- Stopper of a pocket fuel tank and handle of the wand inside it. Turned by bare fingers, perhaps cold or wet.
- Datum: the floor of a round recess in the tank's top, 9 mm across and 0.8 mm deep, on which the stopper stops.
- Below it, a 60° cone narrows from 7.2 to 6.25 mm. An M6 x 1 thread runs from 3 to 9 mm down.
- Seal: a 5 x 1 mm O-ring, carried by the stopper and squeezed in the cone. It must not touch the thread.
- The wand is a 3.5 mm steel tube on the same axis. Its top is 3.5 mm below the datum, with a knurl of 3.62 mm from 4.5 to 8.5 mm down.
- Loads: 0.25 N·m of tightening; 15 N of scraping force at the wand's tip, 31.5 mm down.
- Lighter naphtha; 1 bar.
- 200,000 a year.

Thread, seal groove and tube hole must share one axis, so the knob is turned, in free-cutting brass C360, and nickel plated. The rod is drawn with its 12 grooves, so the lathe cuts no ribs.

A 7.6 mm collar stops on the recess floor and fixes the O-ring's squeeze at about a fifth of its cord. The grooves reach in to 7.7 mm, so they leave the collar whole. Under it come a 5 mm groove for the ring, a plain 6 mm land that keeps the ring off the thread, and a 4.6 mm relief where the thread tool runs out. The M6 thread is 6 mm long with a chamfered start.

The tube hole is 3.55 mm, so the 3.62 mm knurl bites. About 0.6 mm of brass remains under the thread.

Above the collar, the neck is 6.5 mm and two ribbed bands are 8.3 mm across. Fingers pull on their edges when drawing the wand. The top is domed.

The part in CadQuery (millimetres):

```python
"""Knob."""

import cadquery as cq

LEAD_IN = 0.3
COLLAR_D = 7.6
COLLAR_H = 0.8
KNOB_D, NECK_D, KNOB_H, CHAMFER = 8.3, 6.5, 12.9, 0.4
BANDS = [(3.9, 8), (9.1, 12.1)]
FLUTES, FLUTE_D, FLUTE_DEPTH = 12, 1, 0.3
THREAD_D = 6
THREAD_START = -3
THREAD_CHAMFER = 0.7
RELIEF_D = 4.6
THREAD_END = THREAD_START - THREAD_D
ORING_BORE = 5
GLAND_END = -1.3
LAND_END = -1.7
TUBE_HOLE, TUBE_TOP, TUBE_DRILL, TUBE_DRILL_TOP = 3.55, -3.5, 3.3, -3

low, high = BANDS
dome_r = KNOB_D / 2 - CHAMFER
dome_h = KNOB_H - high[1]
dome_radius = (dome_r**2 + dome_h**2) / (2 * dome_h)

side = [
    (0, THREAD_END),
    (THREAD_D / 2 - THREAD_CHAMFER, THREAD_END),
    (THREAD_D / 2, THREAD_END + THREAD_CHAMFER),
    (THREAD_D / 2, THREAD_START),
    (RELIEF_D / 2, THREAD_START),
    (RELIEF_D / 2, LAND_END),
    (THREAD_D / 2, LAND_END),
    (THREAD_D / 2, GLAND_END),
    (ORING_BORE / 2, GLAND_END),
    (ORING_BORE / 2, 0),
    (COLLAR_D / 2, 0),
    (COLLAR_D / 2, COLLAR_H),
    (NECK_D / 2, COLLAR_H),
    (NECK_D / 2, low[0]),
    (KNOB_D / 2 - CHAMFER, low[0]),
    (KNOB_D / 2, low[0] + CHAMFER),
    (KNOB_D / 2, low[1] - CHAMFER),
    (KNOB_D / 2 - CHAMFER, low[1]),
    (NECK_D / 2, low[1]),
    (NECK_D / 2, high[0]),
    (KNOB_D / 2 - CHAMFER, high[0]),
    (KNOB_D / 2, high[0] + CHAMFER),
    (KNOB_D / 2, high[1] - CHAMFER),
    (dome_r, high[1]),
]

knob = (
    cq.Workplane("XZ")
    .polyline(side)
    .radiusArc((0, KNOB_H), -dome_radius)
    .close()
    .revolve(360, (0, 0, 0), (0, 1, 0))
)

knob = (
    knob.faces("<Z")
    .workplane()
    .hole(TUBE_DRILL, TUBE_DRILL_TOP - THREAD_END)
    .faces("<Z")
    .workplane()
    .cskHole(TUBE_HOLE, TUBE_HOLE + LEAD_IN, 90, TUBE_TOP - THREAD_END)
)

flutes = (
    cq.Workplane("XY")
    .polarArray((KNOB_D + FLUTE_D) / 2 - FLUTE_DEPTH, 0, 360, FLUTES)
    .circle(FLUTE_D / 2)
    .extrude(KNOB_H)
)

result = knob.cut(flutes)
```
